- Keeps a battery in its place inside the electronics box of a worn walking machine.
- The battery weighs 290 g. It stands upright against the box's front wall, 56 mm wide, 104 mm high and 32 mm deep, between low ribs.
- Two round posts, 11 mm across, stand beside it, 70 mm apart, one on each side. Their ends are flush with the battery's free face and hold M3 threaded inserts.
- A stumble may shake the battery towards the open side with 5 g.
- The battery must come out with a hex key alone.
- Dry indoor use; two a year.

Posts and battery end in one plane, so a flat strip from post to post is enough and needs no bend. It is laser-cut from 1.5 mm 5052 sheet and tumbled, which takes the sharp edges off beside the battery's cover.

The shake gives 0.29 × 5 × 9.81 = 14 N. Taken at the middle of the 70 mm span, that is 250 Nmm. A strip 12 mm wide and 1.5 mm thick has a section modulus of 4.5 mm³, so it sees 55 MPa, well below the sheet's yield.

The ends are round, with a 6 mm radius about each screw, and so cover the 11 mm posts. The holes are 3.4 mm for M3, which allows for the position of inserts set in plastic. With the box's lid off, two screws free the battery.

The part in build123d (millimetres):

```python
"""Battery strap. x runs along the strip from the middle of the box, so the two posts stand at 33 and 103; z = 0 is the face that lies on posts and battery."""

import math
from collections import namedtuple
from build123d import *

CLEARANCE = {2.5: 2.9, 3: 3.4, 4: 4.5, 5: 5.5, 6: 6.6, 8: 9}
BATTERY_STRAP_T = 1.5
BATTERY_POSTS = (33, 103)
Z = Vector(0, 0, 1)
Via = namedtuple("Via", "x y")


def sin(a):
    return math.sin(math.radians(a))


def cos(a):
    return math.cos(math.radians(a))


def tan(a):
    return math.tan(math.radians(a))


def contour(*points, on=Plane.XY):
    """A face through corners (x, y), rounded (x, y, radius) or chamfered (x, y, -size); an arc runs through each Via."""
    runs = []
    for k, point in enumerate(points):
        here = Vector(*point[:2])
        if len(point) == 2:
            runs.append(here if isinstance(point, Via) else [here])
            continue
        a, b = ((Vector(*points[j % len(points)][:2]) - here).normalized() for j in (k - 1, k + 1))
        half, size = a.get_angle(b) / 2, point[2]
        if size < 0:
            runs.append([here - a * size, here - b * size])
        else:
            runs.append([here + a * (size / tan(half)), here + (a + b).normalized() * (size / sin(half) - size), here + b * (size / tan(half))])
    edges = []
    for k, run in enumerate(runs):
        if isinstance(run, Vector):
            continue
        if len(run) > 1:
            edges.append(Edge.make_line(*run) if len(run) == 2 else Edge.make_three_point_arc(*run))
        ahead = runs[(k + 1) % len(runs)]
        if isinstance(ahead, Vector):
            edges.append(Edge.make_three_point_arc(run[-1], ahead, runs[(k + 2) % len(runs)][0]))
        elif (ahead[0] - run[-1]).length > 1e-6:
            edges.append(Edge.make_line(run[-1], ahead[0]))
    return on * Face(Wire(edges))


def wrap(*circles, on=Plane.XY):
    """A face whose edge runs anticlockwise round circles (x, y, radius); a negative radius is a hollow, 0 a sharp corner."""
    ways = [math.degrees(math.atan2(b[1] - a[1], b[0] - a[0]) + math.asin((a[2] - b[2]) / math.dist(a[:2], b[:2]))) - 90 for a, b in zip(circles, circles[1:] + circles[:1])]
    points = []
    for k, (x, y, r) in enumerate(circles):
        start = ways[k - 1]
        turn = (ways[k] - start) % 360 - 360 * (r < 0)
        first, middle, last = ((x + r * cos(start + f * turn), y + r * sin(start + f * turn)) for f in (0, 0.5, 1))
        points += [first, Via(*middle), last] if r else [first]
    return contour(*points, on=on)


def disc(d, at=(0, 0), on=Plane.XY):
    return on * Pos(*at) * Face(Wire.make_circle(d / 2))


def slot(a, b, width, on=Plane.XY):
    return wrap((*a, width / 2), (*b, width / 2), on=on)


with BuildPart() as strap:
    extrude(slot((BATTERY_POSTS[0], 0), (BATTERY_POSTS[1], 0), 12), BATTERY_STRAP_T, Z)
    extrude([disc(CLEARANCE[3], (y, 0)) for y in BATTERY_POSTS], BATTERY_STRAP_T, Z, mode=Mode.SUBTRACT)

result = strap.part
```
